- Ties a drone's two front landing legs together, so that they don't spread on touchdown.
- Legs: 25.4 mm tubes, splayed 14° each from upright. At the brace's height their axes are 467.4 mm apart. Their tops are held in sockets 364 mm above the brace, measured in the plane of both legs, and their feet stand 150 mm further outboard than their tops.
- A clamp on each leg grips a 19.05 mm round end. Its bore reaches 70 mm inboard of the leg's axis, and an M4 cross screw passes 48 mm inboard of it, square to the plane of both legs.
- The brace must not touch the legs, which would wear through.
- A hard landing puts 1 kN on each leg along the upright.
- Wet grass, mud and stones.
- 100 a year.

The brace sits well above the feet, so the lever counts: about the leg's top, 1 kN at the foot pulls the brace with 1,000 × 150 / 364 = 410 N. A top held stiffly in its socket raises this to nearly 500 N, so 500 N is used here. A straight tube carries that easily, so this is 19.05 × 1.5 mm 6061-T6, sawn, cross-drilled and anodised.

Its 83 mm² of metal sees only 6 MPa. The screw holes matter more: 500 N on two 1.5 mm walls and a 4 mm screw gives about 42 MPa, still low. A stone or a boot is the likelier danger, and a tube stands that better than a flat strip.

Each end stops 18 mm short of the leg's axis, which makes the tube 431.4 mm long. The leaning leg comes to 15.5 mm from its own axis at the brace's edge, so 2.5 mm stays free. About 52 mm of tube lies in each clamp.

The cross holes are 4.2 mm, close on the M4 screws, because these take the pull in shear.

The model, in OpenSCAD:

```openscad
// Front brace.

$fn = 96;

CLOSE_4 = 4.2;  // for bolts in shear
LEG_SPLAY = 14;
LEG_TOP = [143, -298, 582];
LEG_BRACE = 375;
BRACE_D = 19.05;
BRACE_WALL = 1.5;
BRACE_START = 18;
TEE_BOLT = 48;
SIDES = [-1, 1];
eps = 0.1;

// The brace meets the leg's axis this far from the middle.
half = LEG_TOP.x + LEG_BRACE * sin(LEG_SPLAY);
length = 2 * (half - BRACE_START);

module tube() {
    rotate([0, 90, 0])
        difference() {
            cylinder(d = BRACE_D, h = length, center = true);
            cylinder(d = BRACE_D - 2 * BRACE_WALL, h = length + 2 * eps, center = true);
        }
}

difference() {
    tube();
    for (side = SIDES)
        translate([side * (half - TEE_BOLT), 0, 0])
            rotate([90, 0, 0])
                cylinder(d = CLOSE_4, h = 2 * BRACE_D, center = true);
}
```
